After winding, each stator slot still has an open mouth and an empty lane between its two coils. One part should close both. It slides in from the end.

x runs outward from the motor axis along the slot, and z = 0 is the middle of the 52 mm stack. The mouth is 3.2 mm wide at x = 38.1. Behind it the tooth shoes spread at 11° to the y axis and carry a 0.25 mm liner. The coils begin 39.5 mm from the axis, measured along each tooth, 15° to either side. The lane between them is 2.7 mm wide, and the liner at its far end is at x = 54.8. Liners stand 2.5 mm out of the stack at both ends.

Neighbouring coils differ by up to 311 V. The winding runs at 130 °C and is dipped in varnish afterwards. Flame class V0. 240,000 a year.

The section follows the space that is left: a shallow head behind the mouth and a long fin in the lane. Such a T is easy to mould, so I use glass-filled PBT, rated V0 and stiff enough to be pushed in from one end.

The head is 8 mm wide, so it cannot pass the 3.2 mm mouth. Its underside follows the slope of the lined shoes and its top follows the coils, with small play on both. The fin is 2.54 mm thick at its root, 0.08 mm clear of each coil, and tapers to 2.2 at x = 54.3. That is 0.5 mm short of the liner, so it parts the coils over their whole depth.

The head is 59 mm long and the fin ends level with the liners, 57 mm, so the coils stay apart past the stack. The ends slope, which gives lead-in and draft. Varnish fixes it.

CAD program (build123d, mm):

```python
"""Slot wedge. Slides in after winding: its head shuts the slot's mouth and its fin parts the two coils. z = 0 is the middle of the stack."""

from math import atan2, cos, degrees, hypot, radians, sin, tan
from build123d import *

STACK_L = 52
STATOR_BORE = 74
TEETH = 12
TOOTH_W, SHOE_AT, TIP_AT, SLOT_MOUTH, YOKE_AT = 9, 39.1, 38.1, 3.2, 53.2
HALF_SLOT = 180 / TEETH
LINER_T = 0.25
LINER_CUFF = 2.5
NEEDLE_LANE = 2.7
COIL_FROM = 39.5
WEDGE_W, WEDGE_OVER, WEDGE_PLAY, WEDGE_FIN_TO = 8, 3.5, 0.08, 54.3


def polar(r, angle):
    return r * cos(radians(angle)), r * sin(radians(angle))


def turned(point, angle):
    return polar(hypot(*point), degrees(atan2(point[1], point[0])) + angle)


def lean(height, angle):
    return height * tan(radians(angle))


def rounded(points):
    """A closed outline of (x, y, corner radius)."""
    with BuildSketch() as outline:
        with BuildLine():
            Polyline(*[p[:2] for p in points], close=True)
        make_face()
        for radius in {p[2] for p in points} - {0}:
            spots = [Vector(p[:2]) for p in points if p[2] == radius]
            fillet([v for v in outline.vertices() if any((Vector(v) - s).length < 1e-4 for s in spots)], radius)
    face = outline.sketch.face()
    return Sketch([face if face.normal_at().Z > 0 else -face])


def slot_side():
    """One side of the slot that lies along X: mouth, tooth tip, shoe, yoke corner and the slot's far point."""
    tip = (TIP_AT, SLOT_MOUTH / 2)
    shoe, yoke = (turned((u, -TOOTH_W / 2), HALF_SLOT) for u in (SHOE_AT, YOKE_AT))
    return [(STATOR_BORE / 2 - 1, SLOT_MOUTH / 2), tip, shoe, yoke, (YOKE_AT / cos(radians(HALF_SLOT)), 0)]


def wedge_side():
    """One side of the wedge in the slot along X: its head between liner and coil, then its fin in the needle's lane."""
    _, (tip_x, tip_y), (shoe_x, shoe_y), _, _ = slot_side()
    slope, edge, fin = (shoe_x - tip_x) / (shoe_y - tip_y), WEDGE_W / 2, NEEDLE_LANE / 2 - WEDGE_PLAY
    on_liner = [(tip_x + slope * (y - tip_y) + LINER_T * hypot(1, slope) + WEDGE_PLAY / 2, y) for y in (tip_y - 0.2, edge)]
    under_coil = [((COIL_FROM - WEDGE_PLAY) / cos(radians(HALF_SLOT)) - lean(y, HALF_SLOT), y) for y in (edge, fin)]
    return [*on_liner, *under_coil, (WEDGE_FIN_TO, fin - lean(WEDGE_FIN_TO - COIL_FROM, 0.6))]


side = [(*p, r) for p, r in zip(wedge_side(), (0, 0, 0, 0, 0.5))]
head, fin = STACK_L / 2 + WEDGE_OVER, STACK_L / 2 + LINER_CUFF
bottom, parting = side[0][0], side[1][0]
with BuildPart() as wedge:
    extrude(rounded([(x, -y, r) for x, y, r in side] + side[::-1]), amount=head, dir=(0, 0, 1), both=True)
    ends = [(bottom - 1, head - 0.5, 0), (parting, head, 0), (WEDGE_FIN_TO + 1, fin, 0)]  # they slope, for lead-in and draft
    extrude(Plane.XZ * rounded([(x, -z, r) for x, z, r in ends] + ends[::-1]), amount=WEDGE_W, both=True, mode=Mode.INTERSECT)

result = wedge.part
```
